This is the column of a resin printer's lift, held only at its lower end. Sizes run from its back, its mid-plane and its top end; 1,000 a year.
- Two rails, 12 wide and 265 long, centred at ±34 on seats 26 high. They must lie parallel without gauges. Ten M3 screws each, from 32.5 to 257.5 at 25 pitch, enter 4.5.
- Guide blocks run 3 above the seats.
- End plates 268 apart. M4 screws enter 9.5 at ±35: 5 and 19 high at the top, 5 and 14 at the bottom. 3 mm dowels sit 5 deep at ±34: 12 high at the top, 21 at the bottom.
- Between the rails a moving tongue reaches down to 20 above the back, 38 wide there.
- The rails bring in 10 N m of bending, 27 N m in a stall.
- Indoors, with resin vapour; keep it light.

The part needs two straight seats, a free middle and stiffness in bending, all constant along its length. That is a channel, so I extrude it in 6063-T6, saw it, and mill the ends and seats. Milling it from solid would waste more than half the bar.

The walls are 12 mm thick, as wide as the rails they carry. With a 6 mm floor the section has about 62,000 mm⁴, lips included, so a stall gives 27,000 x 18.2 / 62,000 = 8 MPa at the top edge. The moving tongue stays 14 mm above the floor.

Inside each rail a lip stands 2 mm above the seat. The lips' faces towards the rails are milled in one clamping with the seats. The rail is pushed against its lip and is then parallel; the guide blocks pass 1 mm over it. The lower M4 holes at 14 mm keep clear of the last M3 hole above them. Black anodising protects the surface.

The model, in CadQuery:

```python
"""Base, lying on its back: x from the mid-plane, y from the top end to the lower end, z from the back."""

import math
import cadquery as cq

EDGE = 0.5  # chamfer on top of each lip, on the rail's side
BREAK = 0.3  # chamfer at the holes' mouths
PITCH = {1.6: 0.35, 3: 0.5, 4: 0.7}
DRILL_POINT = 140
DOWEL_TIGHT = 2.98
DOWEL_DRILLED = 2.9
DOWEL_SEAT = 6  # reamed depth of the dowel holes
REAM_RUNOUT = 0.6  # drilled beyond the reamer
BASE_L, BASE_W, BASE_H = 268, 80, 26
BASE_WALL = 12
CORNER_R = 4  # long edges of the back
BASE_FLOOR, BASE_ROOT_R = 6, 4
LIP_W, LIP_H, LIP_DROP = 1.5, 2, 3  # section of the datum shoulder inside each rail
LINE_Z, LINE_DEPTH = 4.5, 0.3  # vee line along each side
BASE_SCREW_X = 35
END_SCREW_Z = (5, 19)
FOOT_SCREW_Z = (5, 14)  # at the lower end, under the last rail screw
BASE_THREAD = 12
BASE_DOWEL_Z, END_DOWEL_Z = 21, 12  # under each rail: at the lower end, and at the top end between the M4 screws
RAIL_W = 12
RAIL_X = (BASE_W - RAIL_W) / 2
RAIL_START = 1.5
RAIL_FIRST, RAIL_PITCH, RAIL_HOLES = 6, 25, 11
RAIL_THREAD = 6.5
SIDES = (-1, 1)
RAIL_HOLE_Y = [RAIL_START + RAIL_FIRST + k * RAIL_PITCH for k in range(RAIL_HOLES)]
RAIL_SCREWS = [(s * RAIL_X, y) for s in SIDES for y in RAIL_HOLE_Y[1:]]  # the first hole lies over an end plate screw and stays empty
END_SCREWS = [(s * BASE_SCREW_X, z) for s in SIDES for z in END_SCREW_Z]
FOOT_SCREWS = [(z, s * BASE_SCREW_X) for s in SIDES for z in FOOT_SCREW_Z]  # (z, x), as on the ZX plane
BASE_DOWELS = [(BASE_DOWEL_Z, s * RAIL_X) for s in SIDES]  # (z, x), as on the ZX plane
END_DOWELS = [(s * RAIL_X, END_DOWEL_Z) for s in SIDES]
WALL_X = BASE_W / 2 - BASE_WALL
BASE_HALF = [
    (BASE_W / 2, 0), (BASE_W / 2, LINE_Z - LINE_DEPTH), (BASE_W / 2 - LINE_DEPTH, LINE_Z), (BASE_W / 2, LINE_Z + LINE_DEPTH),
    (BASE_W / 2, BASE_H), (WALL_X, BASE_H), (WALL_X, BASE_H + LIP_H - EDGE), (WALL_X - EDGE, BASE_H + LIP_H),
    (WALL_X - LIP_W, BASE_H + LIP_H), (WALL_X - LIP_W, BASE_H - LIP_DROP), (WALL_X, BASE_H - LIP_DROP - LIP_W), (WALL_X, BASE_FLOOR),
]
BASE_OUTLINE = BASE_HALF + [(-x, y) for x, y in reversed(BASE_HALF)]


def turned(*profile):
    """A solid of revolution about z, from (radius, z) points."""
    return cq.Workplane("XZ").polyline(profile).close().revolve(360, (0, 0), (0, 1)).val()


def drilled_depth(size, depth):
    """Depth of the tap drill's full diameter, under a blind thread."""
    return depth + 2 * PITCH[size]


def tapped_hole(size, depth):
    """A blind tapped hole down from z = 0, with its chamfer and the tap drill's point."""
    core, bottom = (size - PITCH[size]) / 2, drilled_depth(size, depth)
    point = core / math.tan(math.radians(DRILL_POINT / 2))
    return turned((0, 0), (size / 2 + BREAK, 0), (size / 2, -BREAK), (size / 2, -depth), (core, -depth), (core, -bottom), (0, -bottom - point))


def dowel_hole(d, depth):
    """A blind hole down from z = 0, reamed in a flat-bottomed drilling."""
    r, drilled, bottom = d / 2, DOWEL_DRILLED / 2, depth + REAM_RUNOUT
    return turned((0, 0), (r + BREAK, 0), (r, -BREAK), (r, -depth), (drilled, -depth), (drilled, -bottom), (0, -bottom))


def holes(plane, points, hole):
    """The same hole at each point of a workplane, going in against its normal."""
    return plane.pushPoints(points).eachpoint(lambda loc: hole.moved(loc), useLocalCoordinates=True)


base = (
    cq.Workplane("XZ").polyline(BASE_OUTLINE).close().extrude(-BASE_L)
    .faces("<Z").edges("|Y").fillet(CORNER_R)
    .faces(cq.selectors.NearestToPointSelector((0, BASE_L / 2, BASE_FLOOR))).edges("|Y").fillet(BASE_ROOT_R)
)

rail_face = cq.Workplane("XY", origin=(0, 0, BASE_H))
top_end = cq.Workplane("XZ")
lower_end = cq.Workplane("ZX", origin=(0, BASE_L, 0))

base = base.cut(holes(rail_face, RAIL_SCREWS, tapped_hole(3, RAIL_THREAD)))
for end, screws, dowels in ((top_end, END_SCREWS, END_DOWELS), (lower_end, FOOT_SCREWS, BASE_DOWELS)):
    base = base.cut(holes(end, screws, tapped_hole(4, BASE_THREAD)))
    base = base.cut(holes(end, dowels, dowel_hole(DOWEL_TIGHT, DOWEL_SEAT)))

result = base
```
